In a toy aircraft, a soft lithium pouch cell lies on its compartment's door, under the edges of stiffening ribs. Something must fill the space between cell and ribs.

- Cell: 20 × 37 × 7 mm, long edges rounded to 1.5 mm, so its flat top is 17 mm wide.
- Ribs: 2.1 mm above the cell's top. Two run lengthwise, 6 mm either side of the cell's middle; one crosses at mid-length.
- Keep the cell from rattling in flight, and its pouch off the rib edges.
- Let the pouch swell with age.
- Come out with the cell at every charge, without getting lost.
- 150,000 a year.

A gap that shrinks as the pouch swells needs something that keeps yielding, so the pad is foam. At 3 mm thick it is squeezed by 30 % in the 2.1 mm gap: enough to hold the cell still, with travel left for swelling.

It measures 16 × 30 mm. That stays on the 17 mm flat of the cell's top and reaches under all three ribs. The corners are rounded to 0.8 mm, so that they are less apt to peel.

The blank is die cut from self-adhesive strip of the finished thickness, so one stroke makes it. It is stuck to the cell, not to the ribs, and so leaves the compartment with it.

CAD program (FreeCAD, mm):

```python
"""Cell pad. Stuck on the cell: it keeps the pouch still, off the ribs' edges, and lets it swell."""

import FreeCAD as App
import Part
from FreeCAD import Vector

CELL_PAD = (16, 30)
FOAM_T = 3
FOAM_CORNER = 0.8
size = CELL_PAD

foam = Part.makeBox(size[0], size[1], FOAM_T, Vector(-size[0] / 2, -size[1] / 2, 0))
upright = [e for e in foam.Edges if abs(e.CenterOfMass.z - FOAM_T / 2) < 1e-6]
foam = foam.makeFillet(FOAM_CORNER, upright)

result = foam
Part.show(result)
```
